A small quadcopter's upper shell needs a belly that closes it at z=29 above the floor; x runs from mid-body toward the tail. Round each rotor axis (±65.5, ±65.5) the belly encloses a 15.4 mm gear down to the foot's face at z=24.3, steadies an 8.5 mm motor (9.15 mm inboard, face at z=27) against 0.78 N, and takes two 3.1 mm bosses from above (radius 9.8, ±43° from the arm's line carried outward, ending at z=27.6) and lets the foot's 1.4 mm screws up into them; 1.4x5 mm screws enter 3.2 mm bosses 29 and 62 mm inboard, which end at z=28.4. A battery 26 mm wide, underside z=19, slides in from the tail, which its end cap forms behind x=34.25 at z=29 (face raked 3°), with a 9 mm wide sprung tongue below it, whose 6 mm wide barb has its rear face at x=31 and its tip at z=14.1; a bay cover stands on the belly at z=29, a plug with a 7x5 mm waist sits at x=-26.6, a 7 mm lens neck at z=31.5, and a 0.9 W video board at x=-22.5. A 3.6 mm aerial, clipped to the rear flank of the rear right arm 37.5 mm inboard, needs a ledge under it at z=29. Yearly need: 60,000.

The belly surrounds four gearboxes and guides the battery, so most of its shape follows those neighbours. I mould it in ABS with 1.2 mm walls, drawn straight down from z = 29.

- **Battery:** two 0.9 mm rails end at z = 18.9, 0.1 mm under the pack, and slope down at the mouth as a lead-in.
- **Latch:** a keel with its floor at z = 14.9 houses the tongue. The barb drops 0.8 mm into a 3.6 x 7.2 mm window, whose rear edge at x = 31.15 leaves 0.15 mm of play.
- **Motor:** a saddle bears on the can's lower end against the tooth force, and two ledges lie 0.1 mm under its face.
- **Screws:** heads sit in wells at z = 27.45, under 0.95 mm of plastic. Shallow recesses take the upper bosses and locate the shells.
- **Heat:** five 5 x 1.2 mm slots lie under the video board.

CAD program (build123d, mm):

```python
"""Lower shell."""

import functools
import math
from itertools import accumulate
from build123d import *

SPAN = 131  # between neighbouring rotor shafts
REACH = SPAN / math.sqrt(2)
ARMS = {"front left": 225, "front right": 135, "rear right": 45, "rear left": 315}  # headings
SEAM = 29  # height at which the shells meet
WALL, BELLY_WALL = 1.0, 1.2
DRAFT = 1.0
UP, DOWN = 1, -1
HULL = [(-39.5, 6, 36.5, 26.5, 6), (-38, 8.8, 38.8, 26, 8.8), (-34, 10.8, 41.4, 25, 10.6), (-27, 13, 44, 21.5, 12.7), (-18, 15.4, 45.8, 16.9, 15.3),
        (-8, 16.6, 46.7, 16.9, 15.3), (4, 17.3, 46.9, 16.9, 15.3), (16, 17.5, 46.1, 16.9, 15.3), (26, 17.1, 44.6, 16.9, 15.3), (35, 15.3, 41.8, 16.9, 15.3),
        (39, 12, 39.4, 18.5, 11.6), (41, 8.8, 37, 21.5, 8.4), (42, 5.5, 34.5, 24.5, 5.5)]
FLANK = [(1, 0), (0.975, 0.3), (0.935, 0.62), (0.885, 0.85)]
CROWN = [FLANK[-1], (0.72, 0.92), (0.38, 0.98), (0, 1)]
BELLY = [(1, 0), (0.99, 0.3), (0.965, 0.62), (0.89, 0.885), (0.68, 0.98), (0.34, 0.997), (0, 1)]
HULL_SECTIONS = 19
VENT_X, VENT_L, VENT_W, VENTS = -22.5, 5, 1.2, 5  # under the video board
ARM = [(-80, 7.2, 34, 41.5, 26.4, 3.0), (-11, 3.3, 31.6, 34.8, 25.8, 1.8)]
ARM_DRAFT, EAVES_R, KEEL_R, ARM_BLEND, ARM_WALL = 4, 2.0, 2.0, 2.0, 1.2
POD_R = 10.8
POD_BOTTOM = 24.3
RING_DRAFT = 7
POD_WALL = 1.2
HOOD_R = 5.6
HOOD_NOSE_R = 2.4
HOOD_NOSE = 4.5
EAR_R = 9.8
EAR_ANGLE = 43
EAR_D = 3.2
EAR_Z = 27.6
CLIP_X = -37.5
CLIP_L = 11
CLIP_GAP = 2.4
CLIP_LIP = 1.0
CLEAR_D = 1.6
BOSS_D = 3.2
WELL_D = 3.1
SHELL_SCREWS = (-62, -29)  # along each arm
SPIGOT_H = 0.6
SEAT_Z = 27.45
FIT = 0.1  # between mouldings that locate each other
MODULE = 0.3
PINION_TEETH = 11
GEAR_TEETH = 50
MOTOR_X = -MODULE * (PINION_TEETH + GEAR_TEETH) / 2
MOTOR_D = 8.5
MOTOR_Z = 27
SADDLE = (95, 146)
LENS_Z = 31.5
NECK_D = 7
CAMERA_X = -35.8
PACK_FRONT = -18.5
PACK_W = 26
PACK_BOTTOM = 19
PACK_TOP = 36.6
BAY_GAP, TAIL_X, TAIL_RAKE = 0.25, 34, 3
COVER_NOSE_W = 18.6
COVER_WALL = 0.9
FLOOR_RAIL_Y = 8.8
RAIL_W = 0.9
LEDGES = (0, 28)
SOCKET_H = 5
PLUG_X, PLUG_L, PLUG_WAIST = -26.6, 4.6, 7
CATCH_X = 31
CATCH_W = 6
CATCH_L = 3
HEEL_W = 14.4
KEEL_X, KEEL_Z = 9.5, 13.7  # the trough in the belly in which the tongue lies
PODS = [Rot(0, 0, heading) * Pos(REACH, 0, 0) for heading in ARMS.values()]
REAR_RIGHT = PODS[2]
FLOOR = HULL[7][3] + BELLY_WALL
KEEL_FLOOR = KEEL_Z + BELLY_WALL
BAY_TOP = PACK_TOP + BAY_GAP


def tan(degrees):
    return math.tan(math.radians(degrees))


def polar(radius, degrees):
    return radius * math.cos(math.radians(degrees)), radius * math.sin(math.radians(degrees))


def level(z):
    return Plane.XY.offset(z)


def half(side):
    return Keep.TOP if side == UP else Keep.BOTTOM


EARS = [polar(EAR_R, way * EAR_ANGLE) for way in (-1, 1)]


def hull_line(column, x):
    """A column of the hull's table at x, on a curve that never overshoots its rows."""
    xs, values = [row[0] for row in HULL], [row[column] for row in HULL]
    rates = [(values[k + 1] - values[k]) / (xs[k + 1] - xs[k]) for k in range(len(xs) - 1)]
    slopes = [rates[0], *(2 * p * q / (p + q) if p * q > 0 else 0 for p, q in zip(rates, rates[1:])), rates[-1]]
    k = max(i for i in range(len(rates)) if i == 0 or xs[i] <= x)
    step = xs[k + 1] - xs[k]
    t = (x - xs[k]) / step
    return (1 - t) ** 2 * ((1 + 2 * t) * values[k] + t * step * slopes[k]) + t * t * ((3 - 2 * t) * values[k + 1] + (t - 1) * step * slopes[k + 1])


def inset(column, x, wall, way=1):
    """The same line, a wall's thickness further in."""
    return way * min(way * hull_line(column, x + dx) - dz for dz, dx in (polar(wall, a) for a in range(-90, 91, 5)))


@functools.cache
def hull(side, wall=0.0):
    """The hull above or below the seam, and 1 mm past it; with a wall, the room inside."""
    across = lambda points: [(-y, z) for y, z in points[::-1]]
    curves = [FLANK, CROWN + across(CROWN[:-1]), across(FLANK)] if side == UP else [BELLY + across(BELLY[:-1])]
    nose, tail, base = HULL[0][0] + wall, HULL[-1][0] - wall, SEAM - side
    sections = []
    for k in range(HULL_SECTIONS):
        x = (nose + tail) / 2 - (tail - nose) / 2 * math.cos(math.radians(10 + 160 * k / (HULL_SECTIONS - 1))) / math.cos(math.radians(10))
        width, height = inset(1, x, wall), inset(2 if side == UP else 3, x, wall, side) - base
        lean = -x / HULL[-1][0] * tan(2 * DRAFT)  # nose and tail faces have draft
        tuck = 0 if side == UP else inset(4, x, wall) - width
        edges = [Edge.make_spline([(x + lean * (abs(height) * z - 1), (width + tuck * z) * y, base + height * z) for y, z in curve],
                                  parameters=[0.0, *accumulate(map(math.dist, curve, curve[1:]))]) for curve in curves]
        sections.append(Wire([*edges, Edge.make_line(edges[-1] @ 1, edges[0] @ 0)]))
    return Solid.make_loft(sections)


def arm_width(x):
    (x0, w0, *_), (x1, w1, *_) = ARM
    return w0 + (w1 - w0) * (x - x0) / (x1 - x0)


def arm(side, wall=0.0):
    """A gabled arm above the seam, or its shallow trough below, and a little past the seam."""
    with BuildPart() as bar:
        for x, width, eaves, ridge, keel, ridge_r in ARM:
            edge = eaves if side == UP else keel
            flank = [(width + 2 * tan(ARM_DRAFT), SEAM - 2 * side), (width - abs(edge - SEAM) * tan(ARM_DRAFT), edge)]
            with BuildSketch(Plane.YZ.offset(x)) as section:
                corners = flank + [(0, ridge)] * (side == UP) + [(-y, z) for y, z in flank[::-1]]
                Polygon(*corners[::side], align=None)
                fillet(section.vertices().filter_by(lambda v: abs(v.Y - edge) < 1e-6), EAVES_R if side == UP else KEEL_R)
                if side == UP:
                    fillet(section.vertices().sort_by(Axis.Y)[-1], ridge_r)
                if wall:
                    offset(amount=-wall, kind=Kind.INTERSECTION)
        loft(ruled=True)
    return bar.part


def airframe(side):
    """The hull with its four arms blended into it, on one side of the seam."""
    with BuildPart() as frame:
        add([hull(side), *at_pods(arm(side))])
        split(bisect_by=level(SEAM), keep=half(side))
        skin = frame.faces().filter_by(GeomType.BSPLINE).sort_by(SortBy.AREA)[-3 if side == UP else -1:]
        roots = skin.edges().filter_by(lambda e: abs((e @ 0.5).Z - SEAM) > 0.01 and abs((e @ 0.5).X) < TAIL_X and e.length < TAIL_X)
        fillet(roots, ARM_BLEND)
    return frame.part


def egg(less=0.0, round_r=None):
    """Plan of the ring round a motor: it follows the can, and narrows to a round nose inboard, where the wires pass."""
    big, small = round_r or HOOD_R - less, HOOD_NOSE_R - less
    angle = 180 - math.degrees(math.acos((big - small) / HOOD_NOSE))
    (x0, y0), (x1, y1) = polar(big, angle), polar(small, angle)
    with BuildSketch() as plan:
        with BuildLine(Pos(MOTOR_X, 0)):
            ThreePointArc((x0, -y0), (big, 0), (x0, y0))
            Line((x0, y0), (x1 - HOOD_NOSE, y1))
            ThreePointArc((x1 - HOOD_NOSE, y1), (-HOOD_NOSE - small, 0), (x1 - HOOD_NOSE, -y1))
            Line((x1 - HOOD_NOSE, -y1), (x0, -y0))
        make_face()
    return plan.sketch


def post(d, z0, z1, draft=DRAFT):
    """A round boss that is d across at z0, and grows by its draft toward z1."""
    with BuildPart() as boss:
        with BuildSketch(Plane.XZ):
            corners = [(0, z0), (d / 2, z0), (d / 2 + abs(z1 - z0) * tan(draft), z1), (0, z1)]
            Polygon(*corners[::1 if z1 > z0 else -1], align=None)
        revolve(axis=Axis.Z)
    return boss.part


def rib(length, width, z0, z1, draft=DRAFT):
    """A rib that is length by width at z0, and grows by its draft toward z1."""
    with BuildPart() as blade:
        for z, more in ((z0, 0), (z1, 2 * abs(z1 - z0) * tan(draft))):
            with BuildSketch(level(z)):
                Rectangle(length + more, width + more)
        loft(ruled=True)
    return blade.part


def round_can(start, end, *corners):
    """An outline of radius and height, swept through the same arc on either side of a motor's axis."""
    with BuildPart() as sectors:
        with BuildSketch(Plane.XZ.rotated((0, 0, start))):
            Polygon(*corners, align=None)
        revolve(axis=Axis.Z, revolution_arc=end - start)
        mirror(about=Plane.XZ)
    return sectors.part


def lower_pod():
    """Outside of a pod below the seam: a ring round the gears, which the foot closes."""
    with BuildPart() as ring:
        add(post(2 * POD_R, SEAM, POD_BOTTOM, -RING_DRAFT))
        extrude(Pos(Z=SEAM) * egg(), amount=POD_BOTTOM - SEAM, taper=RING_DRAFT)
        add([Pos(*at) * post(EAR_D - FIT, POD_BOTTOM, EAR_Z) for at in EARS])
    return ring.part


def lower_limb_room():
    over = tan(RING_DRAFT)
    with BuildPart() as room:
        add(post(2 * (POD_R - POD_WALL + over), SEAM + 1, POD_BOTTOM - 1, -RING_DRAFT))
        extrude(Pos(Z=SEAM + 1) * egg(WALL + FIT / 2 - over), amount=POD_BOTTOM - SEAM - 2, taper=RING_DRAFT)
        add(arm(DOWN, ARM_WALL))
        add([Pos(*at) * post(EAR_D - 0.2, EAR_Z, POD_BOTTOM - 2) for at in EARS], mode=Mode.SUBTRACT)
        add([Pos(x, 0) * post(WELL_D + 2 * WALL + FIT, SEAM + 2, POD_BOTTOM) for x in SHELL_SCREWS], mode=Mode.SUBTRACT)
        # a saddle with a lead-in takes the tooth force at the can's nose, and two ledges lie under its face
        can = MOTOR_D / 2
        add(Pos(MOTOR_X, 0) * round_can(*SADDLE, (can, MOTOR_Z - 1), (can + 1, MOTOR_Z - 1), (can + 1, SEAM), (can + 0.4, SEAM), (can, SEAM - 0.7)), mode=Mode.SUBTRACT)
        add([Pos(MOTOR_X - 1.6, way * 4.3) * rib(WALL, 3, MOTOR_Z - FIT, POD_BOTTOM - 2) for way in (-1, 1)], mode=Mode.SUBTRACT)
    return room.part


def ear_notch():
    return post(EAR_D + FIT / 2, EAR_Z, SEAM + 1, 2 * DRAFT)


def lower_limb_bores():
    """Screw wells with a recess for the upper shell's spigots, and notches and holes for its ears and their screws."""
    spigot, recess = BOSS_D / 2 + FIT / 2, SEAM - SPIGOT_H
    with BuildPart() as well:
        with BuildSketch(Plane.XZ):
            Polygon((0, POD_BOTTOM), (WELL_D / 2 + 0.05, POD_BOTTOM), (WELL_D / 2, SEAT_Z), (CLEAR_D / 2, SEAT_Z), (CLEAR_D / 2, recess), (spigot, recess),
                    (spigot + FIT, SEAM + 1), (0, SEAM + 1), align=None)
        revolve(axis=Axis.Z)
    return [*(Pos(x, 0) * well.part for x in SHELL_SCREWS), *(Pos(*at) * cut for at in EARS for cut in (ear_notch(), post(CLEAR_D, POD_BOTTOM - 1, SEAM, DRAFT / 2)))]


def at_pods(*shapes):
    return [pod * shape for pod in PODS for shape in shapes]


def tail_opening(gap=0.0):
    """What the shells give up to the battery's end cap; with a gap, the cap's own room."""
    top, bottom, behind = BAY_TOP - gap, KEEL_Z - 1, HULL[-1][0] + 2
    with BuildPart() as notch:
        with BuildSketch(Plane.XZ):
            Polygon((behind, bottom), (behind, top), *[(TAIL_X + gap + abs(z - SEAM) * tan(TAIL_RAKE), z) for z in (top, SEAM, bottom)], align=None)
        extrude(amount=HULL[7][1], both=True)
    return notch.part


def plug_notch(side):
    """Half of the seat for the battery plug's waist, with a lead-in."""
    with BuildPart() as notch:
        add([Pos(PLUG_X, 0) * rib(PLUG_L, PLUG_WAIST + FIT, SEAM + side * (SOCKET_H + FIT) / 2, SEAM - side),
             Pos(PLUG_X, 0) * rib(PLUG_L, PLUG_WAIST, SEAM + side * 0.8, SEAM - side, 30)])
    return notch.part


def lens_notch(side):
    """Seat of the bezel's neck: a U in the upper shell, a shallow saddle in the lower."""
    radius, front = NECK_D / 2 + FIT / 2, HULL[0][0] - 1
    with BuildPart() as notch:
        with BuildSketch(Plane.YZ.offset(front)):
            with Locations((0, LENS_Z)):
                Circle(radius)
                if side == UP:
                    Rectangle(2 * radius, radius, align=(Align.CENTER, Align.MAX))
        extrude(amount=CAMERA_X - front)
    return notch.part


ARM_TAPER = math.degrees(math.atan2(ARM[0][1] - ARM[1][1], ARM[1][0] - ARM[0][0]))
CLIP = REAR_RIGHT * Pos(CLIP_X, -arm_width(CLIP_X)) * Rot(0, 0, ARM_TAPER)  # on the arm's rear flank


def catch_window():
    """The hole in the keel into which the latch's barb drops."""
    return Pos(CATCH_X - CATCH_L / 2 - 0.15, 0) * rib(CATCH_L + 0.6, CATCH_W + 1.2, KEEL_Z, KEEL_FLOOR + FIT, 0)


def keel(wall=0.0):
    """The trough under the belly for the pack's latch; with a wall, its inside."""
    with BuildPart() as trough:
        with BuildSketch(level(KEEL_Z + wall)):
            with Locations((KEEL_X + wall, 0)):
                RectangleRounded(TAIL_X + 6 - KEEL_X, HEEL_W - 2 * wall, 3 - wall, align=(Align.MIN, Align.CENTER))
        extrude(amount=FLOOR - KEEL_Z - BELLY_WALL / 2 + wall / 2, taper=-3 * DRAFT)
        fillet(trough.edges().group_by(Axis.Z)[0], 1.5 - wall)
    return trough.part


def lengthwise(width, *corners):
    """A rail or tongue of this outline in x and z."""
    with BuildPart() as bar:
        with BuildSketch(Plane.XZ):
            Polygon(*corners, align=None)
        extrude(amount=width / 2, both=True)
    return bar.part


@functools.cache
def make_lower_shell():
    under = FLOOR - 3
    ledge = Pos(0, (WALL - CLIP_GAP - CLIP_LIP) / 2) * rib(CLIP_L - 2, WALL + CLIP_GAP + CLIP_LIP, SEAM - WALL, SEAM)  # under the aerial
    top, mouth = PACK_BOTTOM - FIT, TAIL_X + WALL
    floor_rail = lengthwise(RAIL_W, (PACK_FRONT - 2, under), (mouth, under), (mouth, FLOOR), (mouth - 3, top), (PACK_FRONT - 2, top))
    with BuildPart() as plug_wall:
        add(Pos(PLUG_X, 0) * rib(COVER_WALL, COVER_NOSE_W, SEAM, under, DRAFT / 2))
        add(plug_notch(DOWN), mode=Mode.SUBTRACT)
    with BuildPart() as bay:
        add(hull(DOWN, BELLY_WALL))
        # the pack slides on two rails; four ledges carry the bay cover, and stand back from the pack's way
        add([plug_wall.part, *(Pos(0, way * FLOOR_RAIL_Y) * floor_rail for way in (-1, 1))], mode=Mode.SUBTRACT)
        add([Pos(x, way * (PACK_W / 2 + 2 * BAY_GAP + 3)) * rib(RAIL_W, 6, SEAM, under, DRAFT / 2) for x in LEDGES for way in (-1, 1)], mode=Mode.SUBTRACT)
    with BuildPart() as shell:
        add([airframe(DOWN), *at_pods(lower_pod()), CLIP * ledge, keel()])
        add(at_pods(lower_limb_room()), mode=Mode.SUBTRACT)
        add(bay.part, mode=Mode.SUBTRACT)
        add(keel(BELLY_WALL), mode=Mode.SUBTRACT)
        add(at_pods(*lower_limb_bores()), mode=Mode.SUBTRACT)
        add([tail_opening(), lens_notch(DOWN), catch_window()], mode=Mode.SUBTRACT)
        with BuildSketch(level(under)):
            with Locations((VENT_X, 0)):
                with GridLocations(0, 2 * VENT_W, 1, VENTS):
                    SlotOverall(VENT_L, VENT_W)
        extrude(amount=SEAM - under, mode=Mode.SUBTRACT)
    return shell.part


result = make_lower_shell()
```
